Inside the base of a robot arm, the cable harness must be held still before it enters a length that twists with the turning axis. Design the piece that hangs it from the underside of the deck.

- Fixing: two tapped M5 holes, 18 mm apart, in a milled face that looks down. The midpoint between them is the datum.
- Harness: about 18 mm thick, running level and parallel to the line of the holes, with its centre 36 mm to one side of that line and 70 to 85 mm below the face.
- It is fastened with ordinary cable ties, which must not slip along or turn.
- Load: a 30 N tug in any direction while wires are laid.
- Dry, indoors, some oil mist; 300 a year.

One bend is enough to get from a level face to an upright surface beside the harness, so this is an angle of 2 mm mild steel, laser cut, bent and zinc plated.

The foot is 36 mm long and 34 wide, with two 5.5 mm holes. The leg's outer face stands 27 mm from the screw line, which leaves 9 mm to the harness's centre, its radius. The leg is 90 mm long, so that it reaches past the ties.

Four 7 mm holes on a 15 mm square, centred 74 mm from the deck, let ties pass in pairs and hold the bundle at two places, against turning as well as sliding.

A 30 N tug at 80 mm bends the 34 × 2 section with 2.4 N m, or about 106 MPa, under half of the steel's yield. The inside bend radius equals the thickness.

The model, in OpenSCAD:

```openscad
// Tie bracket, drawn upside down: the origin is the midpoint between the screws on the deck's face,
// +z points down from the deck, and the harness lies toward +x.

$fn = 96;
eps = 0.01;

clearance = 5.5;  // M5

bracket_thick = 2;
bracket_width = 34;
bracket_foot = [-9, 27];
bracket_leg = 90;
bracket_bend = 2;
tie_height = 74;
tie_hole = 7;
tie_pitch = 15;
bracket_holes = [[0, -9], [0, 9]];

back = bracket_foot[0];
front = bracket_foot[1];

function arc(centre, radius, from, to, steps = $fn / 4) =
    [for (i = [0 : steps])
        let (a = from + (to - from) * i / steps)
        centre + radius * [cos(a), sin(a)]];

module profile() {
    bend = bracket_bend + bracket_thick;
    centre = [front - bend, bend];
    polygon(concat(
        [[back, 0]],
        arc(centre, bend, -90, 0),
        [[front, bracket_leg], [front - bracket_thick, bracket_leg]],
        arc(centre, bracket_bend, 0, -90),
        [[back, bracket_thick]]
    ));
}

module bracket() {
    difference() {
        rotate([90, 0, 0])
            linear_extrude(bracket_width, center = true)
                profile();

        // Clearance holes
        for (p = bracket_holes)
            translate([p[0], p[1], -eps])
                cylinder(d = clearance, h = bracket_thick + 2 * eps);

        for (y = [-1, 1] * tie_pitch / 2, z = [-1, 1] * tie_pitch / 2)
            translate([0, y, tie_height + z])
                rotate([0, 90, 0])
                    cylinder(d = tie_hole, h = front + eps);
    }
}

bracket();
```
